A three-wheeled picking robot of up to 400 kg runs on one swivel castor at its nose. This part carries the castor between two cross tubes of the steel frame.

- Castor: 195 mm from the floor to the top of its plate; four M10 bolts, 105 mm apart along the machine and 80 mm across.
- Cross tubes: 38.1 mm square, tops 138.9 mm above the floor, centrelines 195 mm ahead of the swivel axis and 200 mm behind it.
- Load: half the machine, 2 kN upwards.
- Room: other equipment starts 100 mm to each side of the swivel axis. The battery's floor plate, 6.35 mm thick, lies on the rear tube from 208 mm behind that axis.
- The castor must swing all the way round; it sweeps a radius of 135 mm.
- Humid greenhouse air.
- 20 a year.

The castor's plate has to sit 56 mm above the tubes, so the part is a table: a flat top with two legs. One S235 plate, laser-cut and folded twice, gives that without joining separate legs, and it welds to the steel frame.

Each leg stands on its tube's centreline, so the tube isn't twisted. The legs are about 190 mm from the swivel axis, well outside the castor's 135 mm sweep.

I make it 160 mm wide, which leaves 20 mm to the neighbours on each side. The rear leg's back face is only 3.2 mm from the battery's floor plate, too little for an ordinary fillet weld. That edge of its foot needs a 5 mm bevel, which isn't drawn, and a weld that fills it flush with the leg. Taking the 2 kN at one point in the middle of the 395 mm span gives 198 Nm. Across two 11 mm holes a 9.53 mm plate has a section modulus of 2,090 mm³, so the stress is 95 MPa, well under S235's yield. The inside bend radius is 12 mm, a little more than the plate's thickness.

The model, in CadQuery:

```python
"""Castor bridge. The origin is on the swivel axis at the top of the castor's plate, 195 mm above the floor; the nose is toward -y. STATIONS and CASTOR_Y count from the nose."""

import cadquery as cq

CLEAR = {3: 3.4, 4: 4.5, 5: 5.5, 6: 6.6, 8: 9, 10: 11}  # clearance holes for metric screws
THICK = 9.53
BEND = {THICK: 12}  # inside radius of a bend, by thickness
BUMPER_LOW = 50
TUBE = 38.1
SPAR = 50.8
STATIONS = (225, 620, 1300, 1780)  # y of the cross tubes and posts
FLOOR_Z = BUMPER_LOW + SPAR + TUBE  # top of the floor tubes
CASTOR_Y, CASTOR_Z, CASTOR_HOLES = 420, 195, (80, 105)
BRIDGE_W = 160


def make_castor_bridge():
    y0, y1 = (y - CASTOR_Y for y in STATIONS[:2])
    low = FLOOR_Z - CASTOR_Z
    inside = (
        cq.Workplane("XY", origin=(0, y0 + THICK / 2, low))
        .box(BRIDGE_W, y1 - y0 - THICK, -low, centered=(True, False, False))
        .edges("|X and >Z")
        .fillet(BEND[THICK])
    )
    return (
        cq.Workplane("XY", origin=(0, y0 - THICK / 2, low))
        .box(BRIDGE_W, y1 - y0 + THICK, THICK - low, centered=(True, False, False))
        .edges("|X and >Z")
        .fillet(BEND[THICK] + THICK)
        .cut(inside)
        .faces(">Z")
        .workplane(origin=(0, 0, THICK))
        .rarray(*CASTOR_HOLES, 2, 2)
        .hole(CLEAR[10])
    )


result = make_castor_bridge()
```
